- Lid of the round terminal box on a flameproof motor. It also takes the two supply cables.
- Heights count from the joint with the box; the centre is the middle of the box.
- Box: bore 78, 24.5 mm deep, with a 0.6 mm lead-in at 15°; four M4 threads on a 78 mm square, 9 mm engaged.
- The cables must be able to leave to the rear or to either side.
- Two M20 x 1.5 glands side by side, up to 30 mm across flats, at least five full threads each.
- Terminals fill a 66 mm circle up to 16 mm above the joint; the cables want another 20 mm for slack.
- A guard passes 66 mm above the joint.
- 10 bar inside, flame-tight for group IIB, IP65. It gets opened on site after years in service.
- Yearly need: 1,500.

The screws already stand on a square, so a lid drilled to the same square can be turned in quarters, and one casting serves every cable direction. It is A356 from a gravity die, with the spigot turned and the rest mostly left as cast.

Round walls suit the pressure, but glands need a flat face. A square nose, milled flat 47 mm from the centre, gives both entries one face. They stand 36 mm apart, because a 30 mm hexagon measures 34.6 mm over its corners. The shortest side of each thread is still over 13 mm long.

The room is 70 mm wide and reaches 37 mm above the joint. Its 6 mm roof sees 0.75 x 1 x 34² / 6² = 24 MPa at 10 bar. The top is 43 mm above the joint, which clears the guard when the lid is shut. But the lid can't be taken off under it: the 20 mm spigot has to rise over terminals 16 mm high, which lifts the top to 43 + 36 = 79 mm, 13 mm too high. A shorter spigot doesn't help: 66 - 43 - 16 leaves it 7 mm, and the plain flame path alone takes 15.5. So the guard's designer is asked for a panel over the box, 240 mm square about its centre and held by screws, which comes off before the lid. The glands rise with the lid, and the panel reaches 73 mm past the milled face to let them through, whichever way they point.

The spigot has 15.5 mm of plain path at 0.08 mm play, 13 mm after the bore's lead-in, then an O-ring. Two notches take a lever to free it; they start 2.5 mm outside the bore, clear of the flame path.

The part in CadQuery (millimetres):

```python
"""Box lid."""

from math import atan2, degrees, hypot, radians, sin, tan
import cadquery as cq

DRAFT = 2                      # gravity die castings
LEAD_IN = 1
SPIGOT_L, FLAME_PLAY = 20, 0.08              # fixed flame paths to IEC 60079-1, group IIB
FLAME_L = 15.5
GROOVE_W = 2.7
GROOVE_DEPTH = 1.5
PRY_W, PRY_H, PRY_R, PRY_LAND = 10, 2, 3, 2.5              # two notches take a lever, clear of the flame path
CLEAR = {3: 3.4, 4: 4.5, 5: 5.5, 6: 6.6}
BOX_D = 88
COLLAR_TOP = 87
BOX_TOP = 130
EAR_AT, EAR_R, EAR_T, EAR_FLANK, HEEL_X = 39, 5, 5, 12, -22      # the screws stand on a square, so the lid turns in quarters
GUSSET_H, GUSSET_R = 16, 51                  # the ears rise to the lid's wall on a cone
EARS = [(sx * EAR_AT, sy * EAR_AT) for sx in (-1, 1) for sy in (-1, 1)]
NOSE_W, NOSE_X, LID_DRAFT = 68, -48.5, 1
BOX_BORE = 78
LID_ROOM_D = 70
LID_ROOF = 6
ENTRY_D, ENTRY_Y, ENTRY_H, ENTRY_FACE = 20, 18, 21, -47          # M20 x 1.5 glands to EN 60423, up to 30 across flats, on one milled face
ENTRY_DEPTH = 28


def lean(height, draft=DRAFT):
    return height * tan(radians(draft))


def revolved(points):
    """A round piece about z, from the corners (r, z) of its half section."""
    return cq.Workplane("XZ").polyline(points).close().revolve(360, (0, 0, 0), (0, 1, 0))


def spigot(bore, root, way):
    """The outside of a flame-path spigot from its root to its tip, with the O-ring's groove beyond the plain length."""
    r = (bore - FLAME_PLAY) / 2
    near, far = root + way * FLAME_L, root + way * (FLAME_L + GROOVE_W)
    tip = root + way * SPIGOT_L
    return [
        (r, root), (r, near), (r - GROOVE_DEPTH, near), (r - GROOVE_DEPTH, far), (r, far),
        (r, tip - way * LEAD_IN), (r - LEAD_IN, tip),
    ]


def pry_notches(bore):
    x = bore / 2 + PRY_LAND + PRY_W
    return (
        cq.Workplane("XY")
        .pushPoints([(-x, 0), (x, 0)])
        .rect(2 * PRY_W, PRY_W)
        .extrude(PRY_H)
        .edges("|Z")
        .fillet(PRY_R)
    )


def on_circle(d):
    """Picks the corners where a plan leaves its circle."""
    return lambda v: abs(hypot(v.Center().x, v.Center().y) - d / 2) < 0.01 and abs(v.Center().y) > 1


def box_foot(heel, d=BOX_D):
    """The box at its joint: round, with a square heel to the rear and two tapered ears in front."""
    foot = (
        cq.Sketch()
        .push([((heel + HEEL_X) / 2, 0)])
        .rect(HEEL_X - heel, 2 * (EAR_AT + EAR_R + 0.5))
        .reset()
        .vertices("<X")
        .fillet(EAR_R - 1)
        .reset()
        .vertices(">X")
        .fillet(1.5)
        .reset()
        .circle(d / 2)
    )
    for x, y in EARS[2:]:
        root, tip = d / 2 - 6, hypot(x, y) + (EAR_R + 0.3) / sin(radians(EAR_FLANK))
        half = lean(tip - root, EAR_FLANK)
        foot = foot.polygon([(tip, 0), (root, half), (root, -half), (tip, 0)], angle=degrees(atan2(y, x)))
    return (
        foot.clean()
        .reset()
        .vertices(">X")
        .fillet(EAR_R + 0.3)
        .reset()
        .vertices()
        .filter(on_circle(d))
        .fillet(2)
        .reset()
    )


LID_H = BOX_TOP - COLLAR_TOP
LID_SPIGOT = spigot(BOX_BORE, 0, -1)
LID_ROOM = [(0, -SPIGOT_L), (LID_ROOM_D / 2, -SPIGOT_L), (LID_ROOM_D / 2 - lean(SPIGOT_L + LID_H - LID_ROOF, LID_DRAFT), LID_H - LID_ROOF), (0, LID_H - LID_ROOF)]


def lid_skin():
    """A round cap with a square nose for the entries, on a foot with four ears."""
    ears = (
        cq.Workplane("XY")
        .placeSketch(box_foot(NOSE_X - 0.4, BOX_D - 3))
        .extrude(GUSSET_H + 1, taper=DRAFT)
        .cut(revolved([(GUSSET_R, EAR_T), (BOX_D, EAR_T), (BOX_D, LID_H), (0, LID_H), (0, GUSSET_H), (BOX_D / 2 - 1, GUSSET_H)]))
        .cut(
            cq.Workplane("XY")
            .box(BOX_D, NOSE_W - 2, LID_H, centered=(False, True, False))
            .translate((-EAR_AT - BOX_D, 0, EAR_T))
        )
    )
    plan = (
        cq.Sketch()
        .push([(NOSE_X / 2, 0)])
        .rect(-NOSE_X, NOSE_W)
        .reset()
        .vertices()
        .fillet(2.5)
        .reset()
        .circle(BOX_D / 2)
        .clean()
        .reset()
        .vertices()
        .filter(on_circle(BOX_D))
        .fillet(6)
        .reset()
    )
    return (
        cq.Workplane("XY")
        .placeSketch(plan)
        .extrude(LID_H, taper=LID_DRAFT)
        .faces(">Z")
        .edges()
        .fillet(1)
        .union(ears)
    )


room = revolved(LID_ROOM).edges(">Z").fillet(3)
screw_holes = cq.Workplane("XY").pushPoints(EARS).circle(CLEAR[4] / 2).extrude(LID_H)
milled = (
    cq.Workplane("XY")
    .box(BOX_D, 2 * BOX_D, 4 * LID_H)
    .translate((ENTRY_FACE - BOX_D / 2, 0, 0))
)
entries = (
    cq.Workplane("YZ", origin=(ENTRY_FACE, 0, ENTRY_H))
    .pushPoints([(-ENTRY_Y, 0), (ENTRY_Y, 0)])
    .circle(ENTRY_D / 2)
    .extrude(ENTRY_DEPTH)
)

lid = (
    lid_skin()
    .union(revolved([(0, 0), *LID_SPIGOT, (0, -SPIGOT_L)]))
    .cut(room)
    .cut(screw_holes)
    .cut(milled)
    .cut(entries)
    .cut(pry_notches(BOX_BORE))
)

result = lid
```
